Needed 400 times a year, this stationary part carries one of the two bearings of an AGV wheel and closes the greased gear space on the motor's side, under 10.7 kN radial and 2.5 kN axial load. All distances run outwards from the wheel's middle: the bearing, 100 × 125 × 13, lies from 18.5 to 31.5 mm and needs 0.3 mm of end play to take up the tolerances between the two side plates; a lip seal runs on Ø105 from 32 to 37; the side plate has its face at 38, a Ø54 bore and six M8 threads on Ø70 from 30°, and the motor covers its far side. A Ø35 coupling turns through the centre in a 35 × 47 × 7 seal, and planet pin heads sweep a circle of Ø88.5 up to 19.8 mm, and the washers under them one of Ø95.5 up to 18.6 mm.

Because the motor hides the far side of the side plate, the six M8 screws must go in from the gear side. That makes this a turned disc with sunk screw heads, of 42CrMo4 bar bought at 30 HRC.

The Ø99.975 seat lets the bearing's inner ring slide on. Its shoulder stands at 31.8 mm, 0.3 mm behind the bearing, which gives the end play asked for. The Ø105 shoulder is also the ground track of the wheel's seal.

A Ø91 recess with its floor at 22 mm clears the turning pin heads by 2.2 mm endwise and 1.25 mm all round. The rim round it begins at 19.5 mm, 1 mm short of the bearing's inner edge, to stay 0.9 mm off the washers. From that floor the counterbores go down 8.5 mm and leave 7.5 mm of steel under the heads.

A 3 mm pilot centres the part in the Ø54 bore. Within it, a Ø47 pocket 7.5 mm deep takes the coupling's seal against a Ø40 shoulder.

CAD program (CadQuery, mm):

```python
"""Motor spigot."""

import cadquery as cq

LEAD = 0.5  # lead-in chamfer of seats and spigots
PILOT_PLAY = 0.06
CLEAR = {3: 3.4, 4: 4.5, 5: 5.5, 6: 6.6, 8: 9, 12: 13.5}
COUNTERBORE = {5: (10, 5.5), 6: (11, 6.5), 8: (14, 8.5), 12: (20, 12.5)}
CHEEK_IN = 38
WHEEL_BEARING, BEARING_AT = (100, 125, 13), 18.5  # 61820; its inner side
HUB_SEAL = (105, 125, 5)
SPIGOT_PILOT = 54
SPIGOT_DEEP = 3
SPIGOT_PCD = 70
SPIGOT_NOSE = 19.5
SPIGOT_HOLLOW = 91
SPIGOT_FLOOR = 22
SLEEVE_SEAL = (35, 47, 7)
SLEEVE_SHOULDER = 40
WHEEL_SEAT_D = WHEEL_BEARING[0] - 0.025
FLOAT = 0.3  # end play at the motor-side bearing, which takes up the tolerances of the stack
SPIGOT_BACK = CHEEK_IN + SPIGOT_DEEP
SEAL_TRACK_AT = BEARING_AT + WHEEL_BEARING[2]
SLEEVE_SEAL_AT = SPIGOT_BACK - SLEEVE_SEAL[2] - LEAD

hollow_r = SPIGOT_HOLLOW / 2
seat_r = WHEEL_SEAT_D / 2
track_r = HUB_SEAL[0] / 2
pilot_r = (SPIGOT_PILOT - PILOT_PLAY) / 2
seal_r = SLEEVE_SEAL[1] / 2
shoulder_r = SLEEVE_SHOULDER / 2
shoulder = SEAL_TRACK_AT + FLOAT

# half section as points (radius, z)
MOTOR_SPIGOT_SECTION = [
    (hollow_r, SPIGOT_NOSE + LEAD),
    (hollow_r + LEAD, SPIGOT_NOSE),
    (seat_r - LEAD, SPIGOT_NOSE),
    (seat_r, SPIGOT_NOSE + LEAD),
    (seat_r, shoulder),
    (track_r - LEAD, shoulder),
    (track_r, shoulder + LEAD),
    (track_r, CHEEK_IN - LEAD),
    (track_r - LEAD, CHEEK_IN),
    (pilot_r, CHEEK_IN),
    (pilot_r, SPIGOT_BACK - LEAD),
    (pilot_r - LEAD, SPIGOT_BACK),
    (seal_r + LEAD, SPIGOT_BACK),
    (seal_r, SPIGOT_BACK - LEAD),
    (seal_r, SLEEVE_SEAL_AT),
    (shoulder_r, SLEEVE_SEAL_AT),
    (shoulder_r, SPIGOT_FLOOR + LEAD),
    (shoulder_r + LEAD, SPIGOT_FLOOR),
    (hollow_r, SPIGOT_FLOOR),
]

# the screws go up into the floor from below
floor = cq.Plane(origin=(0, 0, SPIGOT_FLOOR), xDir=(1, 0, 0), normal=(0, 0, -1))

spigot = (
    cq.Workplane("XZ")
    .polyline(MOTOR_SPIGOT_SECTION)
    .close()
    .revolve(360, (0, 0), (0, 1))
    .copyWorkplane(cq.Workplane(floor))
    .polarArray(SPIGOT_PCD / 2, 30, 360, 6)
    .cboreHole(CLEAR[8], *COUNTERBORE[8])
)

result = spigot
```
